Background: pan and tilt of a camera head each have a worm drive. This part carries the worm and lets the fitter set its mesh.

- Datum: the middle of the worm's axis z; x points away from the wheel.
- Worm: 18.5 mm across, in two 608 bearings (22 x 7 mm) at 24 to 31 mm each way, with 1 mm of shims behind the lower one.
- Wheel: 65 mm over its teeth and 10 mm wide, centre at x = -39.25. Its hub is 39 mm across.
- Housing wall at y = -15: M5 screws in 6.2 mm holes at x = 15.5, z = ±16, and a 4 mm dowel at x = 15.5, z = -28.
- A plate closes the end at z = 31, with M3 screws at x = -10.5 and 16.5, y = ±11.
- A sensor on the far side, y = 15: M3 at x = 15.5, z = 0.
- Thrust along the worm: 224 N.
- The mesh must adjust by at least 0.3 mm each way.
- 200 a year.

Bearing alignment matters most, so both bearings sit in one 22 mm bore, made in one pass from the open end. It stops 3 mm short of the other end. That floor, with a 14 mm hole in it, takes the thrust through the shims: 224 N on a ring 22 mm across and 3 mm thick is about 1 MPa in shear.

The block is 35 x 30 x 66 mm, milled from 6061-T6. On the wheel's side the wall is 3 mm. There the wheel's teeth cut a chord of 41 mm, so a window 46 x 14 mm lets them in with about 2 mm all round and still ends 1 mm short of the bearings.

For the mesh the block turns on its single dowel. The 0.6 mm of play at the far screw, 44 mm away, becomes about 0.4 mm at the mesh, 28 mm away. The two M5 threads then lock it. They lie beside the bore, with 2 mm of metal between.

CAD program (build123d, mm):

```python
"""Worm block."""

from build123d import *

PITCH = {2: 0.4, 3: 0.5, 4: 0.7, 5: 0.8, 6: 1, 8: 1.25}
B608 = (8, 22, 7)
LEAD_IN = 0.5
UP = (0, 0, 1)
DOWN = (0, 0, -1)
FRONT = (0, -1, 0)
REAR = (0, 1, 0)
BLOCK_X, BLOCK_H, BLOCK_Z, BLOCK_END_HOLE, BLOCK_WINDOW, BLOCK_WINDOW_R = (-14, 21), 30, (-35, 31), 14, (46, 14), 3.5
BLOCK_SCREWS, BLOCK_END_SCREWS = [(15.5, -16), (15.5, 16)], [(x, y) for x in (-10.5, 16.5) for y in (-11, 11)]
BLOCK_DOWEL = (15.5, -28)
BLOCK_DOWEL_D = 4
SHIM_T = 1
HOME_SENSOR_SCREW = 15.5
UNDER = (Align.CENTER, Align.CENTER, Align.MAX)


def spot(point, up=UP, along=None):
    """A place whose z points `up` and whose x points `along`."""
    return Plane(origin=point, x_dir=along, z_dir=up).location


def spots(points, z=0, up=UP, at=(0, 0)):
    """Places at the points (x, y) of a level face."""
    return [spot((at[0] + x, at[1] + y, z), up) for x, y in points]


def within(frames, places):
    """Each of the places in each of the frames."""
    return [frame * place for frame in frames for place in places]


def drill(places, d, depth):
    with Locations(*places):
        Cylinder(d / 2, depth, align=UNDER, mode=Mode.SUBTRACT)


def tap(places, m, depth):
    """A blind tapped hole: the thread, and the core hole under it."""
    drill(places, m, depth)
    drill(places, m - PITCH[m], depth + 3 * PITCH[m])


def seat(places, d, depth):
    """A bore with a lead-in."""
    drill(places, d, depth)
    with Locations(*places):
        Cone(d / 2 - LEAD_IN, d / 2 + LEAD_IN, 2 * LEAD_IN, align=UNDER, mode=Mode.SUBTRACT)


def block_screws(unit, wall, points=BLOCK_SCREWS):
    """On the far side of the wall that carries a worm block."""
    return within([unit], [spot((x, -BLOCK_H / 2 - wall, z), FRONT) for x, z in points])


(near, far), (low, high) = BLOCK_X, BLOCK_Z
with BuildPart() as block:
    with BuildSketch(Plane.XY.offset(low)) as section:
        with Locations(((near + far) / 2, 0)):
            Rectangle(far - near, BLOCK_H)
        chamfer(section.vertices(), 1)
    extrude(amount=high - low)
    seat([Pos(0, 0, high)], B608[1], 2 * high + SHIM_T)
    drill([spot((0, 0, low), DOWN)], BLOCK_END_HOLE, high)
    with BuildSketch(Plane.YZ.offset(near)):  # the wheel reaches in here
        RectangleRounded(BLOCK_WINDOW[1], BLOCK_WINDOW[0], BLOCK_WINDOW_R)
    extrude(amount=-near, mode=Mode.SUBTRACT)
    tap(block_screws(Location(), 0), 5, 13)
    drill(block_screws(Location(), 0, [BLOCK_DOWEL]), BLOCK_DOWEL_D, BLOCK_H)
    tap(spots(BLOCK_END_SCREWS, high), 3, 7)
    tap([spot((HOME_SENSOR_SCREW, BLOCK_H / 2, 0), REAR)], 3, 7)

result = block.part
```
